Ten times a year we need the underside of a tracked robot's hull, which closes nose, floor and tail between two side plates.

Coordinates are x back from the front axle, z up from the ground, y to the right. The plates' edges run through (-62, 170), (-62, 72), (-26, 36), (450, 36), (482, 68) and (482, 170) mm; their corners will be rounded to suit you. The plates' outer faces are 186 mm apart. M4 threads lie at y = ±89: nose z 104 and 150; floor x -10, 44, 120, 197, 274, 351 and 428; tail z 140. M4 tension screws pass through the tail at z 101, y ±89, and two 12 mm connectors at z 118, y -62 and -38.

Five cross bars, 77 mm apart from x 97 to 405, back the floor. A stone may press anywhere with 630 N. Keep it light and rainproof.

A single sheet, wrapped round nose, floor and tail, has no seam across the underside where water or stones could get in. Its two long edges do form seams with the side plates, and screws alone won't keep rain out there, so the pan is bedded on the plates in sealant. It is 186 mm wide, flush with the side plates, and is laser-cut with all its holes before bending.

The stone sets the material. Take a strip 77 mm wide, resting on two bars 77 mm apart: 630 × 77 / 4 = 12,100 N mm on a section of 29 mm³ gives about 420 MPa at 1.5 mm thickness. 7075-T6 yields near 500 MPa; ordinary bending alloys at around 200 would dent. The margin is small, and ahead of the first bar the sheet spans 123 mm, so this needs a load test.

7075 cracks if it is folded sharply. The outline helps, since its four corners turn only 45 degrees each, and I bend them to an inside radius of 6 mm, four times the thickness. That is still tight: handbooks give about five thicknesses, 7.5 mm, for a right angle in T6. So bend a trial strip of the same sheet first; if it cracks, the radius goes up to 8 mm, here and on the side plates' corners. The screw holes are 4.5 mm, which takes up bending errors. Paint protects the outside.

CAD program (CadQuery, mm):

```python
"""Belly pan."""

import math
import cadquery as cq

CLEAR = {2.5: 2.9, 3: 3.4, 4: 4.5, 5: 5.5, 6: 6.6, 8: 9}
AXLE_Z = 92
HULL_IN, SIDE_T, SHEET = 85, 8, 1.5
HULL_OUT = HULL_IN + SIDE_T
NOSE, TAIL, FLOOR, TOP, NOSE_RAKE, TAIL_RAKE = -62, 482, 36, 170, 36, 32
PAN_BEND = 4 * SHEET
PAN_RIB_PITCH = 77
TENSION_Z = 9


def hull_block(t, radius):
    """The hull's inside, grown by t at the nose, floor and tail, with rounded bends."""
    miter = t * math.tan(math.radians(22.5))
    path = [
        (NOSE - t, TOP),
        (NOSE - t, FLOOR + NOSE_RAKE - miter),
        (NOSE + NOSE_RAKE - miter, FLOOR - t),
        (TAIL - TAIL_RAKE + miter, FLOOR - t),
        (TAIL + t, FLOOR + TAIL_RAKE - miter),
        (TAIL + t, TOP),
    ]
    return (
        cq.Workplane("XZ")
        .polyline(path)
        .close()
        .extrude(HULL_OUT, both=True)
        .edges("|Y and (not >Z)")
        .fillet(radius)
    )


PAN_SCREWS = [((NOSE, z), (-1, 0)) for z in (104, 150)] + [((x, FLOOR), (0, -1)) for x in (-10, 44, *range(120, TAIL - TAIL_RAKE, PAN_RIB_PITCH))] + [((TAIL, 140), (1, 0))]
EDGE = HULL_OUT - SIDE_T / 2
REAR_SOCKETS, SOCKET_HOLE = [(-62, 118), (-38, 118)], 12.2


def make_belly_pan():
    pan = hull_block(SHEET, PAN_BEND + SHEET).cut(hull_block(0, PAN_BEND))
    for (x, z), (i, k) in PAN_SCREWS + [((TAIL, AXLE_Z + TENSION_Z), (1, 0))]:
        screws = (
            cq.Workplane(cq.Plane(origin=(x, 0, z), xDir=(0, 1, 0), normal=(i, 0, k)))
            .pushPoints([(-EDGE, 0), (EDGE, 0)])
            .circle(CLEAR[4] / 2)
            .extrude(SHEET)
        )
        pan = pan.cut(screws)
    sockets = (
        cq.Workplane("YZ", origin=(TAIL, 0, 0))
        .pushPoints(REAR_SOCKETS)
        .circle(SOCKET_HOLE / 2)
        .extrude(SHEET)
    )
    return pan.cut(sockets)


result = make_belly_pan()
```
